Sixty of these upright shafts a year carry a pressing roller. Heights count from the face of the clamping washer below. A disc fills 0 to 15 mm and the roller's core 15 to 80, both with 16 mm bores; the core has a keyway for a 5 mm key. Two 6804 bearings (20 mm bore) sit at 110 to 117 and 151 to 158. A gear with a 20 mm bore and a 6 mm keyway stands at 163 to 183, a 1 mm shim on it, and a 6004 bearing at 184 to 196 under a second clamping washer. Both washers are held by M8 screws. The roller is pressed sideways with 400 N at 38 mm; the torque reaches 21.9 N m.

The parts go on from the two ends, so the diameters step up toward a 24 mm collar at 158 to 163 mm. Core and disc go on a 16 mm end from below, then come the 20 mm journal and the collar. The gear and top bearing share one 20 mm seat above. The shaft stops 0.3 mm short of each washer, so the washers clamp the parts and not the shaft.

Bending peaks near the lower bearing: 400 N × 75.5 mm = 30.2 N m on 785 mm³, 38 MPa. At the 16 mm step it is 42 MPa, and about 43 MPa at the end of the core's key seat. There the 21.9 N m add 30 MPa of shear on 725 mm³, which makes about 67 MPa in all (von Mises). That leaves 42CrMo4 a wide margin at the sharp steps.

The shaft is turned, the key seats are milled and the journals ground to 20.01 mm, a light press in the bearings. The 16 mm end is 0.02 mm under size, so that a worn roller slides off. The lower thread has a countersink for the tailstock.

The part in CadQuery (millimetres):

```python
"""Roller shaft. The face of the lower clamping washer lies at z = 40."""

import math
import cadquery as cq

UP = 1
DOWN = -1
PITCH = {8: 1.25}
BEARINGS = {"6004": (20, 42, 12), "6804": (20, 32, 7)}
DRILL_POINT = 140
LEAD_IN = 0.5
SEAT = 0.01  # bearing seats on shafts, k5
GEAR_Z = 203
TOP_BEARING_Z = 224
KEY_Z, KEY_LENGTH = 213, 16
FIRST_TOP = 120
FIRST_BORE = 16
SUPPORT_Z = 40
END_WASHER = (44, 5)
SLEEVE_BEARING_Z = (150, 191)
SHAFT_SEAT = TOP_BEARING_Z + BEARINGS["6004"][2] + 2


def hole(z, way, profile):
    """The cutter for a round hole on the axis, from z along way. The profile lists (diameter, depth)."""
    corners = [(0, profile[0][1])] + [(d / 2, depth) for d, depth in profile]
    if profile[-1][0]:
        corners.append((0, profile[-1][1]))
    return (
        cq.Workplane("XZ")
        .polyline([(r, z + way * depth) for r, depth in corners])
        .close()
        .revolve(360, (0, 0, 0), (0, 1, 0))
    )


def threaded(z, way, d, length):
    """The cutter for a tapped hole with a thread of that length."""
    pitch = PITCH[d]
    depth, core = length + 1.5 * pitch + 0.2, round((d - pitch) * 10 + 0.01) / 10
    core_depth = depth + 1.5 * pitch + 0.3
    tip = core_depth + core / 2 / math.tan(math.radians(DRILL_POINT / 2))
    return hole(z, way, [(d, 0), (d, depth), (core, depth), (core, core_depth), (0, tip)])


GEAR_KEY, CORE_KEY = (6, 3.5), (5, 3)  # DIN 6885: width, depth in the shaft
GEAR_BORE = BEARINGS["6004"][0]
SHAFT_END = TOP_BEARING_Z + BEARINGS["6004"][2] - 0.3
CORE_KEY_Z, CORE_KEY_LENGTH = 100, 25


def keyseat(d, key, z, length):
    plane = cq.Plane(origin=(d / 2 - key[1], 0, z), xDir=(0, 0, 1), normal=(1, 0, 0))
    return cq.Workplane(plane).slot2D(length, key[0]).extrude(key[1] + 1)


def journal_of(bearing):
    return (BEARINGS[bearing][0] + SEAT) / 2


SHOULDER_D, COLLAR_Z = 24, SLEEVE_BEARING_Z[1] + BEARINGS["6804"][2]
SHOULDER_CHAMFER = 0.3

bore, journal, end = FIRST_BORE / 2 - 0.01, journal_of("6804"), SUPPORT_Z + 0.3
shoulder, gear_journal = SHOULDER_D / 2, journal_of("6004")

shaft = (
    cq.Workplane("XZ")
    .polyline([
        (0, end),
        (bore - LEAD_IN, end),
        (bore, end + LEAD_IN),
        (bore, FIRST_TOP),
        (journal - LEAD_IN, FIRST_TOP),
        (journal, FIRST_TOP + LEAD_IN),
        (journal, COLLAR_Z),
        (shoulder - SHOULDER_CHAMFER, COLLAR_Z),
        (shoulder, COLLAR_Z + SHOULDER_CHAMFER),
        # The top of the shaft: a shoulder, then one seat for the gear and the bearing.
        (shoulder, GEAR_Z - SHOULDER_CHAMFER),
        (shoulder - SHOULDER_CHAMFER, GEAR_Z),
        (gear_journal, GEAR_Z),
        (gear_journal, SHAFT_END - LEAD_IN),
        (gear_journal - LEAD_IN, SHAFT_END),
        (0, SHAFT_END),
    ])
    .close()
    .revolve(360, (0, 0, 0), (0, 1, 0))
    .cut(threaded(SHAFT_SEAT, DOWN, 8, 16))
    .cut(threaded(SUPPORT_Z - END_WASHER[1], UP, 8, 20))
    .cut(hole(end, UP, [(8.9, 0), (8, 0.8)]))  # centre for the tailstock
    .cut(keyseat(GEAR_BORE, GEAR_KEY, KEY_Z, KEY_LENGTH))
    .cut(keyseat(FIRST_BORE, CORE_KEY, CORE_KEY_Z, CORE_KEY_LENGTH))
)

result = shaft
```
